Wanted: the band of a 600 mm wheel with a solid rubber tyre, for the unpowered front wheel of a crop sprayer. Sixty a year.

The centre of the wheel is the datum.
- Inside: eight spokes of 30 × 20 mm tube, 45° apart, end at a radius of 245.5 mm.
- Outside: two hoops of 25 × 4 mm flat bar stand on edge round the band. Their inside diameter is 500 mm and their outer faces are 56 mm apart. They join the band and stiffen it.
- The tyre works moulds the tyre over band and hoops. The tyre must not creep round, even if its bond fails.
- Load: 1,350 N at the ground, and 675 N from the side, at every turn of the wheel.
- Wet soil and fertiliser.

Between two spokes the band is a beam of about 195 mm that is bent once a turn. Taken as held at both ends, it sees 1,350 × 195 / 8 = 33 N m. A flat strip of 56 × 4 mm alone would reach 220 MPa. With the two hoops welded to its edges it becomes a channel, and the stress from this load falls to about 20 MPa at their outer edges, which leaves room for the side load. So 4 mm of S235 is enough, and it fills the room between spokes and hoops but for a welding gap of 0.5 mm at the middle of each spoke. The spokes are cut square and their 30 mm side lies along the band, so the gap closes to 0.04 mm at their corners; a corner that touches is ground back before welding.

Sixteen holes of 12 mm let the rubber flow through and key itself against creep. They lie a quarter of a span from each spoke, where the bending passes through zero.

The laser cuts the strip with its holes while it is flat. It is then rolled to 500 mm outside diameter and butt-welded. A pressed rim would need a tool that sixty wheels can't pay for.

The part in CadQuery (millimetres):

```python
"""Front rim."""

import cadquery as cq

FRONT_R = 300
TYRE_H = 50
TYRE_KEY_D = 12
RIM_W = 56
RIM_T = 4
SPOKES = 8

TYRE_KEYS = [180 / SPOKES * (k + 0.5) for k in range(2 * SPOKES)]  # a quarter span from each spoke, where the band bends least
wheel_r = FRONT_R

part = (
    cq.Workplane("XY")
    .circle(wheel_r - TYRE_H)
    .circle(wheel_r - TYRE_H - RIM_T)
    .extrude(RIM_W / 2, both=True)
)

bore = cq.Workplane("YZ").circle(TYRE_KEY_D / 2).extrude(wheel_r)
for angle in TYRE_KEYS:
    part = part.cut(bore.rotate((0, 0, 0), (0, 0, 1), angle))

result = part
```
